- Design the upright rim of a tray that holds a 30 kg bench scale in front of a vertical slider.
- Datum: the slider's front face, its centre line, and the tray's top level.
- Slider: 101.6 mm wide, M8 threads at x = ±24, 15 and 50 mm below the top.
- A top sheet, 390 mm wide, is welded in level with the rim. Its front drops over a bevel, 16 mm deep and 25 high, to a lip 371 mm from the datum and 64 mm down. Behind 145 mm its sides run inward at 60 degrees to the slider's face.
- Two ribs under the sheet, at x = ±38, meet the rim's back.
- The scale's cable passes the back with its plug on, through a grommet for a 35 mm hole.
- Load: 300 N, 241 mm out, plus scale and tray.
- Paint spills, daily wiping.
- Make 60 a year.

The rim must follow the top sheet's outline and end in a flat back that bolts to the slider. One strip of 2.66 mm 304, laser-cut and bent four times, does this without corner welds and wipes clean.

The back is 230 mm wide. Each side splays forward at 60 degrees, then turns 30 degrees more into a straight cheek; the rim is 396 mm across there. The cheeks' noses are cut to the sheet's bevel, 16 x 25 mm, so that the weld seam is closed.

The height of 64 mm matches the front lip and gives the bolts a lever. Load, scale and tray make about 86 N·m about the lower edge, or some 0.8 kN on each upper M8.

The 35 mm cable hole is at x = 80, 32 mm down. It clears the slider's edge by 11.7 mm and the rib as well.

The model, in build123d:

```python
"""Tray frame. The origin is on the centre line at the tray's top level, 27.4 mm behind the slider's front face; the tray reaches forward along -y."""

import math
from build123d import *

FRAME_T = 3.04
SHELF_T = 2.66
COVER_T = 1.52
BEND_R = {FRAME_T: 4, SHELF_T: 2.7, COVER_T: 1.6}
CLEAR = {3: 3.4, 4: 4.5, 5: 5.5, 6: 6.6, 8: 9}  # clearance holes
GROMMET_HOLE = 35
SLIDER_T = 25.4
SLIDER_GAP = 2
TRAY_X = 198
TRAY_BACK_X = 115
TRAY_FRONT = -398
TRAY_H = 64
TRAY_SPLAY = 60
TRAY_CHAMFER = (16, 25)
TRAY_BOLT_X = 24
TRAY_BOLTS_Z = (-50, -15)
TRAY_BACK = -SLIDER_GAP - SLIDER_T
TRAY_CABLE = (80, -32)  # its hole passes the scale's D-sub plug
SIDES = (-1, 1)
CUT = Mode.SUBTRACT


def slab(plane, outline, depth, mode=Mode.ADD):
    """A polygon on a plane, extruded along its normal."""
    with BuildSketch(plane) as sketch:
        Polygon(*outline, align=None)
    extrude(sketch.sketch, depth, dir=plane.z_dir, mode=mode)


def holes(plane, spots, d, depth=8):
    """Holes at (x, y) on a plane, to both sides of it."""
    with Locations(*[plane * Pos(*spot) for spot in spots]):
        Cylinder(d / 2, 2 * depth, mode=CUT)


def setback(t, angle=90):
    """From where the outer faces would meet to where the bend begins."""
    return (BEND_R[t] + t) * math.tan(math.radians(abs(angle)) / 2)


def fold(plane, a, b, angle, flange, t):
    """Bends a flange to the left of the edge a to b of a sheet that lies on plane; a positive angle folds it toward the normal.
    flange is its flat length, or a function from its plane to its far corners. Returns that plane: x along the edge, y outward."""
    start, along = plane.from_local_coords(a), plane.from_local_coords(b) - plane.from_local_coords(a)
    length, edge = along.length, Plane(start, x_dir=along, z_dir=plane.z_dir)
    axis = Axis(start + plane.z_dir * (BEND_R[t] + t if angle > 0 else -BEND_R[t]), along if angle > 0 else -along)
    with BuildSketch(Plane(start, x_dir=along, z_dir=-edge.y_dir)) as section:
        Rectangle(length, t, align=(Align.MIN, Align.MIN))
    revolve(section.sketch, axis, abs(angle))
    swung = lambda v: v.rotate(Axis((0, 0, 0), axis.direction), abs(angle))
    bent = Plane(axis.position + swung(start - axis.position), x_dir=along, z_dir=swung(plane.z_dir))
    slab(bent, [(0, 0), (length, 0), *(flange(bent) if callable(flange) else [(length, flange), (0, flange)])], t)
    return bent


def flat_on(plane, *points):
    return [(p.X, p.Y) for p in (plane.to_local_coords(Vector(point)) for point in points)]


def front(y):
    """The upright plane at y that faces the operator: its coordinates are x and z."""
    return Plane.XZ.offset(-y)


TRAY_BOLTS = [(side * TRAY_BOLT_X, z) for side in SIDES for z in TRAY_BOLTS_Z]

t, wide, slim = SHELF_T, setback(SHELF_T, TRAY_SPLAY), setback(SHELF_T, 90 - TRAY_SPLAY)
arm = (TRAY_X - TRAY_BACK_X) / math.cos(math.radians(TRAY_SPLAY)) - wide - slim
plane, x = front(TRAY_BACK), TRAY_BACK_X - wide
with BuildPart() as frame:
    slab(plane, [(-x, -TRAY_H), (x, -TRAY_H), (x, 0), (-x, 0)], t)
    for side in SIDES:
        nose = [(side * TRAY_X, TRAY_FRONT + y, z) for y, z in ((TRAY_CHAMFER[0], 0), (0, -TRAY_CHAMFER[1]), (0, -TRAY_H))][::-side]
        splay = fold(plane, *[(side * x, -TRAY_H), (side * x, 0)][::-side], TRAY_SPLAY, arm, t)
        fold(splay, (0, arm), (TRAY_H, arm), 90 - TRAY_SPLAY, lambda cheek: flat_on(cheek, *nose), t)
    holes(plane, TRAY_BOLTS, CLEAR[8])
    holes(plane, [TRAY_CABLE], GROMMET_HOLE)

result = frame.part
```
